A roller table stands on a sheet-steel deck and must be held down at four points. Its side plates are upright, 6.35 mm thick, with their lower edges on the deck. The deck has a tapped M10 boss at each point, 23.7 mm out from the side plate's outer face.

Design the foot that links side plate and boss. It is welded to the side plate. Table and deck are both weldments, so expect the boss to be up to 1.5 mm from its place in any direction. An M10 hexagon bolt with a 20 mm washer goes in from above, with a socket.

The table's weight goes directly into the deck. The feet only stop it from shifting or tipping when a sack jams, which can push with 500 N in all.

Quantity: 160 a year. The table is painted after welding.

The load is small: 500 N over four feet is 125 N each. Position is the real task. The hole is therefore 13.5 mm for an M10 bolt, which allows 1.75 mm every way and covers the 1.5 mm of scatter. The 20 mm washer, when centred, still bears on a ring about 3 mm wide.

The foot is a flat tab of 6.35 mm S235, the gauge of the side plate, so both edges heat alike in welding. It is laser-cut, 60 mm wide along the weld and 45.7 mm deep. The hole's centre lies 23.7 mm from the side plate, which leaves nearly 14 mm between washer and plate for the weld and a socket.

Beyond the hole 15 mm of steel remains. The two outer corners are rounded to 10 mm, so no sharp point stands out at the edge of the table.

The part in CadQuery (millimetres):

```python
"""Table lug: the foot between side plate and boss.

The origin is the hole's centre on the foot's underside, with z up. The side plate's outer face is at x = -23.65.
"""

import cadquery as cq

T6 = 6.35
CLEAR = {4: 4.5, 5: 5.5, 6: 7, 8: 9, 12: 13.5, 14: 15.5, 16: 18, 20: 22}
DECK_BEARER_Y = 390
ROLLER_HALF = 360

t = T6
points = [(ROLLER_HALF + T6 - DECK_BEARER_Y, -30), (22, -30), (22, 30), (ROLLER_HALF + T6 - DECK_BEARER_Y, 30)]

result = (
    cq.Workplane("XY")
    .polyline(points)
    .close()
    .extrude(t)
    .edges("|Z and >X")
    .fillet(10)
    .cut(cq.Workplane("XY").circle(CLEAR[12] / 2).extrude(t))
)
```
